An oil tank has to stand off from the pump plate in the dry end of a glider, and four of these carry it. Their centres lie on an 82 mm radius, at 60 and 120° to either side of the top. At the pump plate an M5 screw reaches 10 mm in; at the tank, one reaches 9 mm.

A pump motor sticks out 76 mm from the plate toward the tank and mustn't touch it. Hoses and fittings share the gap, but the hull is short, so don't make it longer than needed.

The full tank weighs about 4 kg, with its centre of mass up to 100 mm beyond its fixing face, and hangs out sideways when the glider is level. We need 80 a year.

The part is a round rod with a thread in each end: drawn 6061-T6 bar, faced to length on the lathe, chamfered and tapped.

It is 82 mm long, which leaves 6 mm between the 76 mm motor and the tank. Ø10 leaves 2.5 mm of wall round an M5 thread. The threads are 14 mm deep at both ends, more than either screw uses, so the rod fits either way round.

With the glider level, the tank's 40 N is shared as 10 N of side load each. Held at both ends, a rod bends by 10 N × 41 mm = 0.41 N m, or 4 MPa on a Ø10 section. The overhang adds 40 N × 182 mm = 7.3 N m at the pump plate. Over pairs 82 mm apart that is about 45 N along each rod, which is also small.

The model, in build123d:

```python
"""Tank pillar."""

from build123d import *

PITCH = {2: 0.4, 2.5: 0.45, 3: 0.5, 4: 0.7, 5: 0.8, 6: 1, 8: 1.25}
PILLAR_D = 10
TANK_PILLAR = 82


def aft_of(z, points=((0, 0),)):
    """Places on a face that looks aft. Holes and screw shanks run along a place's -Z."""
    return [Pos(x, y, z) for x, y in points]


def fore_of(z, points=((0, 0),)):
    return [Pos(x, y, z) * Rot(180, 0, 0) for x, y in points]


def outline(*points, plane=Plane.XZ):
    """A closed sketch through the points; a third number is the radius of the arc that ends at that point."""
    with BuildSketch(plane) as sketch:
        with BuildLine():
            for a, b in zip(points, points[1:] + points[:1]):
                if len(b) == 3:
                    RadiusArc(a[:2], b[:2], b[2])
                else:
                    Line(a[:2], b)
        make_face()
    return sketch.sketch


def band(r0, r1, z0, z1, edge=0):
    """The half section of a ring or disc, with its corners broken by edge."""
    inner = [(r0 + edge, z1), (r0, z1 - edge), (r0, z0 + edge), (r0 + edge, z0)] if r0 and edge else [(r0, z1), (r0, z0)]
    outer = [(r1 - edge, z0), (r1, z0 + edge), (r1, z1 - edge), (r1 - edge, z1)] if edge else [(r1, z0), (r1, z1)]
    return outline(*inner, *outer)


def turned(sketch, mode=Mode.ADD):
    revolve(sketch, Axis.Z, mode=mode)


def drilled(places, d, depth):
    with Locations(*places):
        Hole(d / 2, depth)


def tapped(places, d, depth, pitch=None):
    """A blind thread; the tap drill runs three pitches deeper."""
    pitch = pitch or PITCH[d]
    drilled(places, d, depth)
    drilled(places, d - pitch, depth + 3 * pitch)


d = PILLAR_D
length = TANK_PILLAR
thread = 5
depth = 14

with BuildPart() as part:
    turned(band(0, d / 2, 0, length, 0.3))
    tapped(fore_of(0) + aft_of(length), thread, depth)

result = part.part
```
